One stepper motor has to push down either of two push rods, 12 mm to the left and right of its axis. Depths are measured forward from the motor's mounting plate. The shaft is 5 mm with a 0.5 mm flat, and ends at 8 mm. At rest both rods' heads, 11 mm across and 9 over their two flats, are 5 mm below the axis, centred at depth 10, and each must go down 12 mm. Ball bearings, 3 x 10 x 4 mm with inner rings 5.2 mm across, serve as rollers. The motor gives 0.4 N m at most. An optical sensor must be blocked at rest and open when the part is swung; its slot lies at depths 4.5 to 8.5, from 17 to 24 mm above the axis. The next such axis is 48 mm away, so stay within a radius of 24 mm. Two per machine, 600 a year.

The rollers sit at 15 mm radius, not 12. For a 12 mm stroke the arm then swings asin(12/15) = 53 degrees, and the roller's centre moves from 15 to 9 mm, that is 3 mm either side of the rod. At 12 mm it would have to swing through 90 degrees. The rollers reach 20 mm from the axis, inside the limit.

The arm is 8 mm wide and 6.5 thick, around a 13 mm hub, milled from 6061 to keep it light. At 0.4 N m a roller pushes with 27 N square to the arm. Beside the hub that is 27 x 8.5/69 = 3.3 MPa in bending.

The hub lies at depths 1 to 7.5, clear of the plate and fully on the shaft. A hole from below takes an M3 set screw. Bosses of 5 mm stand 0.5 mm proud, so they touch only the bearings' inner rings. A flag 3 mm wide and 2 thick rises to 22 mm and enters the slot by 5, with 1 mm free on each side.

The model, in build123d:

```python
"""Rocker, at rest. The origin is on the shaft's axis, at the front of the motor's plate; z is up and y points back, so a depth of 1 is y = -1."""

import math
from build123d import *

UP = (0, 0, 1)
BACK = (0, 1, 0)
RIGHT = (1, 0, 0)
SIDES = (-1, 1)
CUT = Mode.SUBTRACT
LEAD_IN = 0.5
Z_MOTOR = (42, 38, 31, 22, 2, 5, 18)
Z_BLOCK_H = 8
Z_GROOVE = 1
SLIDE_T = 6
SLIDE_Y = (Z_GROOVE - Z_BLOCK_H - SLIDE_T, Z_GROOVE - Z_BLOCK_H)
PUSH_Y = SLIDE_Y[0] + SLIDE_T / 2
ROCKER_R = 15
ROCKER_Y = (-7.5, -1)


def facing(point, way, across=None):
    """A place at point whose z axis looks along way."""
    return Location(Plane(origin=point, z_dir=way, x_dir=across or (UP if way[0] else RIGHT)))


def mid(span):
    return (span[0] + span[1]) / 2


def about(middle, size):
    return (middle - size / 2, middle + size / 2)


FORK_Z = 17  # from a rocker's axis up to its slot sensor
PLANES = {"x": (Plane.YZ, RIGHT), "y": (Plane.XZ, BACK), "z": (Plane.XY, UP)}


def outline(points):
    """A sketch through corners (u, v), or (u, v, radius) where they are rounded."""
    corners, turns = [Vector(p[0], p[1]) for p in points], []
    for k, (corner, point) in enumerate(zip(corners, points)):
        back, ahead = (corners[k - 1] - corner).normalized(), (corners[(k + 1) % len(points)] - corner).normalized()
        radius, half = point[2] if len(point) > 2 else 0, math.radians(back.get_angle(ahead)) / 2
        leg, crown = radius / math.tan(half), radius / math.sin(half) - radius
        turns.append((corner + back * leg, corner + (back + ahead).normalized() * crown if radius else None, corner + ahead * leg))
    with BuildSketch(mode=Mode.PRIVATE) as sketch:
        with BuildLine():
            for (start, crown, end), following in zip(turns, turns[1:] + turns[:1]):
                if crown is not None:
                    ThreePointArc(start, crown, end)
                if (following[0] - end).length > 1e-6:
                    Line(end, following[0])
        make_face()
    return sketch.sketch


def pattern(places, shape, *sizes, **options):
    """A sketch of one shape at each of the places."""
    with BuildSketch(mode=Mode.PRIVATE) as sketch:
        with Locations(*places):
            shape(*sizes, **options)
    return sketch.sketch


def pad(axis, sketch, span, mode=Mode.ADD):
    """Extrudes a sketch over span along "x" (drawn in y, z), "y" (x, z), "z" (x, y) or the normal of a plane."""
    plane, way = PLANES[axis] if isinstance(axis, str) else (axis, axis.z_dir)
    extrude(Pos(Vector(way) * min(span)) * (plane * sketch), amount=abs(span[1] - span[0]), dir=way, mode=mode)


def block(xs, ys, zs, r=0, axis="z", mode=Mode.ADD):
    """Extrudes a rectangle along axis, with corners of radius r."""
    (us, vs), span = {"x": ((ys, zs), xs), "y": ((xs, zs), ys), "z": ((xs, ys), zs)}[axis]
    pad(axis, outline([(us[i], vs[j], r) for i, j in ((0, 0), (1, 0), (1, 1), (0, 1))]), span, mode)


def rounds(axis, centres, d, span, mode=Mode.ADD):
    pad(axis, pattern(centres, Circle, d / 2), span, mode)


def turned(profile, places=(Location(),), mode=Mode.ADD):
    """Revolves a half section (radius, z) about z, at each of the places."""
    with BuildPart(mode=Mode.PRIVATE) as tool:
        revolve(Plane.XZ * outline(profile), Axis.Z)
    add([place * tool.part.solid() for place in places], mode=mode)


def seats(places, d, depth, through=False):
    """Fitting bores with a lead-in, each sunk from its place along -z."""
    floor = [(d / 2, LEAD_IN - depth), (d / 2 + LEAD_IN, -depth)] if through else [(d / 2, -depth)]
    turned([(0, 0), (d / 2 + LEAD_IN, 0), (d / 2, -LEAD_IN), *floor, (0, -depth)], places, CUT)


front, back = ROCKER_Y
with BuildPart() as part:
    with BuildSketch(mode=Mode.PRIVATE) as body:
        SlotCenterToCenter(2 * ROCKER_R, 8)
        Circle(6.5)
        fillet(body.vertices().filter_by(lambda v: abs(v.X) < 6 and abs(v.Y) > 3), 2.5)
    pad("y", body.sketch, ROCKER_Y)
    block(about(0, 3), (front, front + 2), (0, FORK_Z + 5))  # the flag
    rounds("y", [(i * ROCKER_R, 0) for i in SIDES], 5, (PUSH_Y + 2, front))
    rounds("y", [(i * ROCKER_R, 0) for i in SIDES], 3, (PUSH_Y + 2, back), CUT)
    seats([facing((0, back, 0), BACK)], Z_MOTOR[5], back - front)
    rounds("z", [(0, mid(ROCKER_Y))], 3, (-7, 0), CUT)

result = part.part
```
